At either end of a servo rotor's magnets sits a ring that stops them endwise and gives metal to drill away when the rotor is balanced; 800 are needed a year. It is shrunk onto a steel shaft of 20.035 to 20.048 mm and must still grip at 130 °C. The magnets lie on a 48.4 mm circle, under a bandage of 49 mm that must never be scraped when the rotor slides into its 50 mm stator bore. Between the magnets' ends and the nearest fixed part there are 4 mm. The rotor turns at 4,500 rpm and is balanced to 1.8 g mm a plane. The ring must not short-circuit the magnets' flux.

Steel would lead the flux from pole to pole, so the ring is brass, which is also heavy and drills cleanly. It is a plain turned ring, parted off the bar and faced.

At 49.4 mm outside it stands 0.2 mm proud of the bandage and 0.3 mm clear of the stator, so on the way in the ring touches first. Its thickness of 3 mm leaves 1 mm to the fixed part. A drilled hole of 4 mm, 2.5 mm deep to the drill's tip at 20 mm radius, takes out about 4 g mm, and a shallower one trims the rest. Drilled 2.5 mm deep at full width, it would come through to the magnets.

Warm brass grows away from steel: over 110 degrees the 20 mm bore gains about 0.019 mm on the shaft. I therefore bore it 19.98 H7, at least 0.034 mm tight when cold, and some 0.015 mm remains. All edges have 0.3 mm chamfers.

The model, in CadQuery:

```python
"""Balancing ring. Stops the magnets endwise, and stands proud of the bandage, so that it alone can touch the stator's bore on the way in.

The finished rotor is balanced in two planes to ISO 21940 G2.5 at 4500 rpm (1.8 g mm a plane), with a half key, by drilling the rings' outer faces:
a hole of 4, 2.5 deep to the drill's tip, on a 40 circle takes about 4 g mm. The holes differ from rotor to rotor and are left out"""

import cadquery as cq

EDGE = 0.3
HUB_SEAT_D = 20
BALANCE_D, BALANCE_T = 49.4, 3
BALANCE_BORE = HUB_SEAT_D - 0.02  # 0.02 under the seat's nominal 20, since warm brass grows away from the shaft

result = (
    cq.Workplane("XY")
    .circle(BALANCE_D / 2)
    .circle(BALANCE_BORE / 2)
    .extrude(BALANCE_T)
    .faces("<Z or >Z")
    .edges()
    .chamfer(EDGE)
)
```
